- An electrode rests at its front on two ceramic pillars inside a vacuum barrel. This foot sits between a pillar's end and the barrel's wall.
- Pillar: 13 mm diameter, with an M4 thread 7 mm deep in its end.
- Wall: a bare aluminium bore of 425 mm. Along the pillar's axis it lies 14.14 mm from the pillar's end, and the axis meets it about 7 degrees off square.
- The electrode is slid in lengthwise, so the foot slides along the wall and must not dig in.
- Load: up to 40 N along the pillar.
- Oxygen plasma, vacuum, up to 170 °C.
- 60 a year.

Because the pillar meets the wall at a slant, a flat foot would stand on its edge and scrape. The end is therefore a dome of 10 mm radius, which touches smoothly at any small angle and needs no turning to a set position.

The dome touches slightly beside the axis, so the body is 14.06 mm long and not the 14.14 mm measured on the axis.

The body is 16 mm across, wider than the 13 mm pillar, so the whole ceramic end is seated. An M4 stud, 6 mm long, is turned in one piece with it and stops 1 mm short of the thread's bottom. The shoulder thus seats before the stud does.

6061 aluminium can stand bare in oxygen plasma. The threaded end is turned first, then the dome.

The part in FreeCAD (millimetres):

```python
"""Pillar shoe."""

import math
import FreeCAD as App
import Part
from FreeCAD import Vector

RELIEF = {4: (3, 1.3), 8: (6, 2.5)}  # diameter and width of a thread's relief
HEIGHT = 1665
SPLIT_Z = 1120  # the chamber cabinet stands on the rack here
CABINET_H = HEIGHT - SPLIT_Z
AXIS_Z = SPLIT_Z + CABINET_H / 2
BORE = 425
CAGE_W = 366
CAGE_H = 256
CAGE_FLOOR, CAGE_SIDE = 274, 57  # the electrode is an octagon: widths of its level and upright faces
CAGE_Z = 1386
SLOPE_RUN, SLOPE_RISE = (CAGE_W - CAGE_FLOOR) / 2, (CAGE_H - CAGE_SIDE) / 2
PILLAR_L = 16
PILLAR_AT = (-16, -86)
SHOE_D = 16
SHOE_R = 10
SHOE_THREAD = 6


def turned(profile):
    """A closed profile of (radius, z), revolved about the z axis."""
    points = [Vector(r, 0, z) for r, z in profile]
    outline = Part.makePolygon(points + points[:1])
    return Part.Face(outline).revolve(Vector(0, 0, 0), Vector(0, 0, 1), 360)


def threaded_end(d, shoulder, tip):
    """A male thread with its relief and chamfer."""
    (neck, wide), way = RELIEF[d], math.copysign(1, tip - shoulder)
    return turned([(0, shoulder), (neck / 2, shoulder), (neck / 2, shoulder + way * wide), (d / 2, shoulder + way * wide), (d / 2, tip - way * (d - neck) / 2), (neck / 2, tip), (0, tip)])


def cage_slope(side):
    """The outside of the electrode's lower slanting face, on which a pillar stands: x runs up it from its middle, z points out, y along the barrel toward -side."""
    origin = Vector(side * (CAGE_FLOOR + SLOPE_RUN) / 2, 0, SLOPE_RISE / 2)
    x_dir = Vector(side * SLOPE_RUN, 0, SLOPE_RISE)
    z_dir = Vector(side * SLOPE_RISE, 0, -SLOPE_RUN)
    return App.Placement(origin, App.Rotation(x_dir, Vector(0, -side, 0), z_dir, "ZXY"))


def shoe_length():
    """From the pillar's end to the barrel's wall, which the shoe's dome touches."""
    slope = cage_slope(1)
    start = slope.multVec(Vector(PILLAR_AT[0], 0, PILLAR_L)) + Vector(0, 0, CAGE_Z - CAGE_H / 2 - AXIS_Z)
    along = start.dot(slope.Rotation.multVec(Vector(0, 0, 1)))
    return round(math.sqrt(along**2 + (BORE / 2 - SHOE_R) ** 2 - start.Length**2) - along + SHOE_R, 2)


long = shoe_length()
rim = long - SHOE_R + math.sqrt(SHOE_R**2 - (SHOE_D / 2) ** 2)
half = math.asin(SHOE_D / 2 / SHOE_R) / 2  # angle from the dome's top to the middle of its arc

sides = Part.makePolygon([Vector(0, 0, long), Vector(0, 0, 0), Vector(SHOE_D / 2, 0, 0), Vector(SHOE_D / 2, 0, rim)])
dome = Part.Arc(
    Vector(SHOE_D / 2, 0, rim),
    Vector(SHOE_R * math.sin(half), 0, long - SHOE_R + SHOE_R * math.cos(half)),
    Vector(0, 0, long),
).toShape()
shoe = Part.Face(Part.Wire(sides.Edges + [dome])).revolve(Vector(0, 0, 0), Vector(0, 0, 1), 360)
shoe = shoe.fuse(threaded_end(4, 0, -SHOE_THREAD)).removeSplitter()

result = shoe
Part.show(result)
```
